Under a slide's carriage the end of an open belt has to be held, and this is the lower jaw. The belt is HTD 5M, 15 mm wide, teeth down, each tooth 2.06 mm high and 2.9 mm wide. It can pull with 368 N.

Heights are from the module's base, in mm. The belt's underside between teeth is at 33.87. The upper jaw presses on its back and has two skirts, 16.2 apart inside and 22.4 outside, that come down to 31.57. Two stops on it reach 2 lower and hold this part's front edge against the pull. Its M2.5 x 10 screws come from above, 8.5 and 23.5 behind that edge, 9 to either side of the middle, and their tips end at 27.8.

All this travels in a rail channel 24 wide with its floor at 26. It must not touch. 1,600 a year.

Six grooves share the pull, 368 / 6 = 61 N a tooth. They sit at the belt's 5 mm pitch, the first 3.5 mm behind the front edge, so the plate is 32 mm long and the screws stand evenly about the gripped teeth. Each groove is 3.0 mm wide and 2.16 mm deep, a close fit that lets the belt hardly shift when the thrust reverses.

The toothed strip is 16 mm wide and fits between the skirts with 0.1 mm a side. Beside it lie two lower lands at 31.57. The skirts seat there, so the screws tighten metal on metal and can't crush the belt.

The plate is 6.5 mm thick in all. Its underside at 27.4 clears the channel's floor by 1.4 mm, and the screws get 3.8 mm of thread. At 22.4 mm wide it has 0.8 mm of air on each side. It is milled from 6061-T6 flat bar, with the grooves cut by a ball mill.

The model, in CadQuery:

```python
"""Clamp plate."""

import math
import cadquery as cq

BLOCK_H = 45
AXIS_Z = BLOCK_H / 2
BELT_PITCH = 5
BELT_LAND = 0.57
TEETH = 15
GROOVE_DEEP = 2.16
LEAD = TEETH * BELT_PITCH
PITCH_R = LEAD / (2 * math.pi)
PULLEY_R = PITCH_R - BELT_LAND
BELT_UNDER = AXIS_Z + PULLEY_R
ANCHOR_W = 22.4
CLAMP_TEETH, FIRST_TOOTH, PLATE_T, PLATE_GROOVE, PLATE_END = 6, -4.5, 6.5, 3, 3.5
PLATE_GROOVES = [FIRST_TOOTH - k * BELT_PITCH for k in range(CLAMP_TEETH)]
PLATE_FRONT, ANCHOR_TAIL = PLATE_GROOVES[0] + PLATE_END, PLATE_GROOVES[-1] - PLATE_END
CLAMP_X, CLAMP_Y = (PLATE_GROOVES[1], PLATE_GROOVES[-2]), 9  # the screws stand evenly about the gripped length
RACK_W = 16
RACK_H = 2.3
PLATE_Z = BELT_UNDER - PLATE_T
LAND_Z = BELT_UNDER - RACK_H
SIDES = (-1, 1)
CLAMP_POINTS = [(x, s * CLAMP_Y) for x in CLAMP_X for s in SIDES]

base = cq.Workplane("XY", origin=(ANCHOR_TAIL, 0, PLATE_Z))
land = base.box(PLATE_FRONT - ANCHOR_TAIL, ANCHOR_W, LAND_Z - PLATE_Z, centered=(False, True, False))
rack = base.box(PLATE_FRONT - ANCHOR_TAIL, RACK_W, BELT_UNDER - PLATE_Z, centered=(False, True, False))

# HTD 5M grooves
grooves = (
    cq.Workplane("XZ")
    .pushPoints([(x, BELT_UNDER) for x in PLATE_GROOVES])
    .slot2D(2 * GROOVE_DEEP, PLATE_GROOVE, 90)
    .extrude(RACK_W / 2, both=True)
)

plate = (
    land.union(rack)
    .cut(grooves)
    .copyWorkplane(cq.Workplane("XY", origin=(0, 0, BELT_UNDER)))
    .pushPoints(CLAMP_POINTS)
    .hole(2.5)
)

result = plate
```
